An insulating support is needed for a bolted fuse or shunt inside a 58 V battery module. Datum: the middle of the support, on the earthed steel shelf that carries it.

- Two M8 joints, 50.8 mm apart, their contact plane 20 mm above the shelf. Bolts come from above and reach up to 11 mm below that plane.
- Toward the battery's opposite pole, the bars on the joints reach 36.4 mm from the middle. With bolt heads, they stand up to 12.5 mm above the contact plane.
- The shelf is 38 × 74 mm, with M4 threads 9 mm to each side of the middle, on the line of the joints.
- Beyond one end lies the battery's opposite pole. A slipped spanner must not bridge the two.
- 59 A continuous. Joints must stay tight when warm, and the material must not feed a fire.
- 80,000 a year.

Plastic creeps under a bolt, and a joint that loosens at 59 A heats up. The bolts therefore clamp on brass inserts, moulded into two posts. Each insert's flange stands on top of its post at 20 mm, so the clamping force stays in metal. The insert is a hexagon, 12 mm across flats, and cannot turn.

The body is flame-retardant PBT with 30% glass, stiff when warm. The posts are 19 mm across. They are hollowed from below to avoid thick plastic, but a 2.5 mm floor stays under each insert, between live brass and the earthed shelf.

Toward the opposite pole stands a wall 2.4 mm thick and 40 mm high. It tops the bolt heads by at least 40 − 32.5 = 7.5 mm. Its inner face is 36.8 mm from the middle, just clear of the bars.

Two ribs along the 3 mm foot run into this wall and brace it. Two M4 screws hold the foot between the posts.

The part in OpenSCAD (millimetres):

```openscad
// Terminal base. Strip holder 50.8, for the fuse or the shunt. The flanges of its two M8 inserts stand over the posts, so that the bolts clamp metal only; the shield faces the other pole.

$fn = 96;

EPS = 0.01;
CLEAR_M4 = 4.5;
COVER_DRAFT = 0.6;
ROOT_R = 0.6;
STUD_PITCH = 50.8;
BASE_L = 72;
BASE_W = 28;
BASE_T = 3;
BASE_H = 20;
POST_D = 19;
BASE_SCREWS = 18;
BASE_RIBS = 24.4;
INSERT_AF = 12;
INSERT_L = 12;
INSERT_FLANGE_T = 2;
INSERT_GROOVE = [11, 2.5];  // across, high
SHIELD_T = 2.4;  // a wall on each base, between the pack's two poles
SHIELD_H = 40;
SHIELD_OFF = 38;
RIB_T = 2;
RIB_H = 5;
RIB_DRAFT = 1;
RIB_L = SHIELD_OFF + BASE_L / 2 - 6;
post = BASE_H - INSERT_FLANGE_T;

// How far a root fillet reaches out from the foot of a drafted wall.
function reach(draft) = ROOT_R * (1 - sin(draft)) / cos(draft);

// The arc of a root fillet, from the floor up to the wall, whose foot is the origin.
function root(draft, steps = 24) = [
    for (i = [0 : steps])
        let (a = 90 - (90 - draft) * i / steps)
            [reach(draft) - ROOT_R * cos(a), ROOT_R - ROOT_R * sin(a)]
];

// The right side of a drafted wall, from just under the floor to its top.
function side(width, height, draft, rooted = true) = concat(
    [[width / 2 + (rooted ? reach(draft) : 0), -EPS]],
    rooted ? [for (p = root(draft)) [width / 2 + p[0], p[1]]] : [[width / 2, 0]],
    [[width / 2 - height * tan(draft), height]]
);

function flip(points) = [for (i = [len(points) - 1 : -1 : 0]) [-points[i][0], points[i][1]]];

module plate() {
    linear_extrude(BASE_T)
        difference() {
            union() {
                offset(r = 5) square([BASE_W - 10, BASE_L - 10], center = true);
                translate([-BASE_W / 2, STUD_PITCH / 2])
                    square([BASE_W, SHIELD_OFF + SHIELD_T / 2 - STUD_PITCH / 2]);
            }
            for (j = [-1, 1])
                translate([0, j * BASE_SCREWS / 2]) circle(d = CLEAR_M4);
        }
}

module shield() {
    h = SHIELD_H - BASE_T;
    ends = side(BASE_W, h, COVER_DRAFT, false);
    intersection() {
        rotate([90, 0, 0])
            linear_extrude(SHIELD_T + 4, center = true)
                polygon(concat(ends, flip(ends)));
        rotate([90, 0, 90])
            linear_extrude(BASE_W + 4, center = true)
                polygon(concat(side(SHIELD_T, h, COVER_DRAFT, false),
                               flip(side(SHIELD_T, h, COVER_DRAFT))));
    }
}

module rib() {
    across = side(RIB_T, RIB_H, RIB_DRAFT);
    along = side(RIB_L, RIB_H, RIB_DRAFT);
    intersection() {
        rotate([90, 0, 0])
            linear_extrude(RIB_L + 4, center = true)
                polygon(concat(across, flip(across)));
        rotate([90, 0, 90])
            linear_extrude(RIB_T + 4, center = true)
                polygon(concat(along, flip(along)));
    }
}

// Fillets between a rib and the shield; the origin is at the foot of the shield's face.
module rib_end() {
    x = RIB_T / 2 + reach(RIB_DRAFT);
    y = reach(COVER_DRAFT);
    lean = RIB_H * tan(COVER_DRAFT);

    // up both sides of the rib and over its top
    intersection() {
        for (s = [0, 1])
            mirror([s, 0, 0])
                multmatrix([[1, 0, -tan(RIB_DRAFT), 0],
                            [0, 1, tan(COVER_DRAFT), 0],
                            [0, 0, 1, 0],
                            [0, 0, 0, 1]])
                    translate([0, 0, -1])
                        linear_extrude(RIB_H + 3)
                            polygon(concat(
                                [[-0.5, -ROOT_R], [-0.5, 1], [RIB_T / 2 + ROOT_R, 1]],
                                [for (p = root(0)) [RIB_T / 2 + p[0], -p[1]]]));
        rotate([90, 0, 90])
            linear_extrude(RIB_T + 4, center = true)
                polygon(concat(
                    [[1, -1.5], [-2, -1.5], [-2, RIB_H]],
                    [for (p = root(COVER_DRAFT)) [lean - p[0], RIB_H + p[1]]],
                    [[1, RIB_H + ROOT_R]]));
    }

    // round corners where rib, shield and plate meet
    for (s = [0, 1])
        mirror([s, 0, 0])
            difference() {
                translate([RIB_T / 4, -y, -0.5])
                    cube([x - RIB_T / 4, y + 0.5, ROOT_R + 0.5]);
                translate([x, -y, ROOT_R]) sphere(ROOT_R);
            }
}

module stud_post() {
    h = post - BASE_T;
    rotate_extrude()
        polygon(concat([[0, -EPS]], side(POST_D + 0.6, h, atan(0.3 / h)), [[0, h]]));
}

// A grooved hexagon, whose upper end is z = 0.
module insert_body() {
    difference() {
        translate([0, 0, -INSERT_L])
            cylinder(r = INSERT_AF / 2 / cos(30), h = INSERT_L, $fn = 6);
        translate([0, 0, INSERT_GROOVE[1] - INSERT_L])
            difference() {
                cylinder(r = INSERT_AF, h = INSERT_GROOVE[1]);
                translate([0, 0, -EPS])
                    cylinder(d = INSERT_GROOVE[0], h = INSERT_GROOVE[1] + 2 * EPS);
            }
    }
}

// Cored from below, to a closed floor under each insert.
module core() {
    h = BASE_H - INSERT_L - 2.5;
    translate([0, 0, -EPS])
        cylinder(r1 = INSERT_AF / 2 + 1 + EPS * 1.5 / h, r2 = INSERT_AF / 2 - 0.5, h = h + EPS);
}

difference() {
    union() {
        plate();
        translate([0, SHIELD_OFF, BASE_T]) shield();
        // stiffening ribs, run into the shield
        for (i = [-1, 1])
            translate([i * BASE_RIBS / 2, 0, BASE_T]) {
                translate([0, SHIELD_OFF - RIB_L / 2, 0]) rib();
                translate([0, SHIELD_OFF - SHIELD_T / 2, 0]) rib_end();
            }
        for (j = [-1, 1])
            translate([0, j * STUD_PITCH / 2, BASE_T]) stud_post();
    }
    for (j = [-1, 1])
        translate([0, j * STUD_PITCH / 2, 0]) {
            core();
            translate([0, 0, BASE_H]) insert_body();
        }
}
```
